In a remote with four AAA cells in series, this part joins the plus pole of one cell to the minus end of its neighbour. Datum: midway between the two cell axes, 11 mm apart.

- Plus pole: a button 3.7 mm across, which must touch reliably.
- Minus end: reached through a coil spring, 4.6 mm outside, of 0.5 mm wire, soldered to this part and square to it. The spring presses with up to 5.8 N.
- Plastic bay: a groove 0.5 mm wide, open at the top, with a flat wall behind. It is 19.6 mm long at its floor and 19.7 mm level with the cells. Its lips lap 0.9 mm over each end. The floor is 5.3 mm below the cell axes.
- The part goes in by hand and must stay when the cells are changed.
- Current: 0.1 A at most. Cells may leak, and the air may be damp.
- 300,000 a year.

At 0.1 A resistance hardly matters, so cheap DC01 steel will do. Nickel plating keeps it from rusting and takes solder. At 300,000 a year it is stamped from 0.3 mm strip, and the wall behind carries the 5.8 N.

The plate is 19.4 x 10.6 mm. Standing on the groove's floor, its middle is level with the cells. A small barb on each end brings it to 19.8 mm, which bites about 0.05 mm into the plastic a side and holds the plate in.

On one cell's axis a dimple 0.6 mm high, 2 mm across at its top, meets the plus pole at a defined spot. On the other a drawn collar, 3.55 mm outside and 0.7 mm high, fits inside the spring's end coil. It centres the spring for soldering.

The corners are rounded by 0.8 mm, so the plate starts easily in the groove.

CAD program (CadQuery, mm):

```python
"""Bridge contact. Joins the plus pole of one cell to the minus pole of the next."""

import cadquery as cq

AAA_PITCH = 11
AAA_Z = -23.7
BOX_FLOOR = -18.4
STRIP_T = 0.3
PLATE_H = 2 * (BOX_FLOOR - AAA_Z)
PLATE_EDGE = 4.2
BARB = 0.25
DIMPLE_D, DIMPLE_H, SPRING_SEAT_H = 2, 0.6, 0.7
SPRING_D = 4.6
SPRING_WIRE = 0.5
SPRING_SEAT_BORE = SPRING_D - 2 * SPRING_WIRE - 0.05 - STRIP_T  # the end coil is soldered round this collar


def bridge_outline():
    """Corners as (x, y, radius); the barbs on its ends bite into the grooves."""
    x, y = AAA_PITCH / 2 + PLATE_EDGE, PLATE_H / 2
    end = [(x, -y, 0.8), (x, -1.5, 0), (x + BARB - 0.05, -0.4, 0), (x + BARB - 0.05, 0.4, 0), (x, 1.5, 0), (x, y, 0.8)]
    return end + [(-u, -v, r) for u, v, r in end]


BRIDGE_DIMPLE = (-AAA_PITCH / 2, 0)
BRIDGE_SEAT = (AAA_PITCH / 2, 0)
corners = bridge_outline()

contact = cq.Workplane("XY").polyline([(x, y) for x, y, _ in corners]).close().extrude(STRIP_T)
for x, y, r in corners:
    if r:
        contact = contact.edges(cq.selectors.NearestToPointSelector((x, y, STRIP_T / 2))).fillet(r)

dimple = cq.Workplane(obj=cq.Solid.makeCone(DIMPLE_D / 2 + DIMPLE_H, DIMPLE_D / 2, DIMPLE_H)).translate((*BRIDGE_DIMPLE, 0))
contact = contact.union(dimple.translate((0, 0, STRIP_T))).cut(dimple)

seat = cq.Workplane("XY", origin=(*BRIDGE_SEAT, 0))
contact = contact.union(seat.circle((SPRING_SEAT_BORE + STRIP_T) / 2).extrude(STRIP_T + SPRING_SEAT_H))
contact = contact.cut(seat.circle(SPRING_SEAT_BORE / 2).extrude(STRIP_T + SPRING_SEAT_H))

result = contact
```
